- Supports one end of a standard servo inside a camera yoke. Datum: the inner face of the yoke's rear plate.
- That plate has two 3.4 mm holes, 10 mm apart. M3 screws come through it and reach 6 mm past the datum.
- The servo's ear lies with its underside 14.5 mm from the datum, and has two holes in line with the plate's. M3 screws come through the ear from the front and reach 6.5 mm beyond its underside.
- The servo's case starts 4.5 mm from the line of the holes and is 20 mm wide. The plate's cut-out for it starts 4.2 mm from that line; at one end of the servo a notch 5 mm wide comes to 2 mm from it.
- The servo pushes a rod with up to 200 N, across the screws, when it stalls with the yoke at its roll stop; count all of it on one post.
- 200 a year.

The post is a spacer that also has to take side load, so one block with both screws in it is better than two loose round spacers, which could lean.

It is 14.5 mm high, as the ear requires. Its width is limited by the servo: at 7 mm, half of it is 3.5 mm, so it clears the case by 1 mm and stands on the plate beside the cut-out, overhanging only the 5 mm notch at one end. It is 18 mm long, just inside the servo's 20 mm, with rounded corners.

Two M3 threads run right through. The screws from front and back use 6.5 + 6 = 12.5 mm of the 14.5 mm, so one tapped hole serves both ends. Milled 6061 gives two flat, parallel ends.

If the whole 200 N acted at the free end, bending would be 200 x 14.5 = 2,900 N mm over about 135 mm³, or 21.5 MPa, under a tenth of the 240 MPa at which 6061-T6 yields.

The part in build123d (millimetres):

```python
"""Servo post."""

from build123d import *

YOKE_GAP = 20
EAR_SPACER = 3
SERVO_EAR_T = 2.5
SERVO_PITCH = (49.5, 10)
SERVO_SEAT = YOKE_GAP / 2 - EAR_SPACER - SERVO_EAR_T
SERVO_POST_W, SERVO_POST_L = 7, 18

with BuildPart() as post:
    with BuildSketch():
        RectangleRounded(SERVO_POST_W, SERVO_POST_L, 2)
    extrude(amount=YOKE_GAP / 2 + SERVO_SEAT)
    with GridLocations(0, SERVO_PITCH[1], 1, 2):
        Hole(3 / 2)

result = post.part
```
